Background: a 63 kg walking robot stands and steps on paving, often on one foot. Its flat metal foot plate needs a tread.

Requirements:
- Cover the plate's whole underside. The plate reaches 160 mm ahead of the ankle and 80 mm behind it. It is 92 mm wide at the toe end and 104 mm wide from 70 mm ahead to the heel. Corner radii are 30 mm at the toe and 24 mm at the heel, with a 100 mm blend where the width changes.
- The plate's underside is 66 mm below the ankle axis and the ground 70 mm below.
- Grip dry asphalt and stone, and soften each step without letting the foot rock.
- Fit left and right feet.
- Replaceable in the workshop when worn; 100 a year.

The two heights leave 4 mm, so the sole is a flat 4 mm sheet with the plate's own outline. Natural rubber grips dry paving well and wears slowly.

Thin rubber suits balance. On the full area of about 238 cm², 63 kg presses with only 0.026 MPa. With all the weight on a 20 mm strip at the toe the pressure is about 0.4 MPa, and the sheet gives a few tenths of a millimetre. A much thicker sole would let the foot tilt under the ankle.

A steel-rule die cuts the outline from sheet in one stroke and is cheap enough for 100 a year, where a moulded tread would need a tool. The outline is symmetrical, so one die serves both feet. The sole is glued over its whole face, and a worn one is peeled off.

The part in FreeCAD (millimetres):

```python
"""Sole. Z = 0 is the ground, 70 mm below the ankle axis; X = Y = 0 lies under the ankle, and the toe points to -Y."""

import math
import FreeCAD as App
import Part
from FreeCAD import Vector


def both(points):
    """The points, then their mirror images in reverse order: the other half of an outline or pattern."""
    return [*points, *((-p[0], *p[1:]) for p in reversed(points) if p[0])]


FOOT = (-160, 80)
FOOT_HALF = 52
SOLE = 4


def shape(corners):
    """A polygon; the third number on a corner is its own radius."""
    points, runs = [Vector(x, y, 0) for x, y, r in corners], []
    for k, p in enumerate(points):
        r = corners[k][2]
        a = (points[k - 1] - p).normalize()
        b = (points[(k + 1) % len(points)] - p).normalize()
        half = math.acos(max(-1, a.dot(b))) / 2
        middle = (a + b).normalize()
        runs.append([p + a * (r / math.tan(half)), p + middle * (r / math.sin(half) - r), p + b * (r / math.tan(half))])
    edges = []
    for k, run in enumerate(runs):
        edges.append(Part.LineSegment(runs[k - 1][-1], run[0]).toShape())
        edges.append(Part.Arc(*run).toShape())
    return Part.Face(Part.Wire(edges))


def foot_outline():
    return shape(both([(FOOT_HALF - 6, FOOT[0], 30), (FOOT_HALF, -70, 100), (FOOT_HALF, FOOT[1], 24)]))


result = foot_outline().extrude(Vector(0, 0, SOLE))
Part.show(result)
```
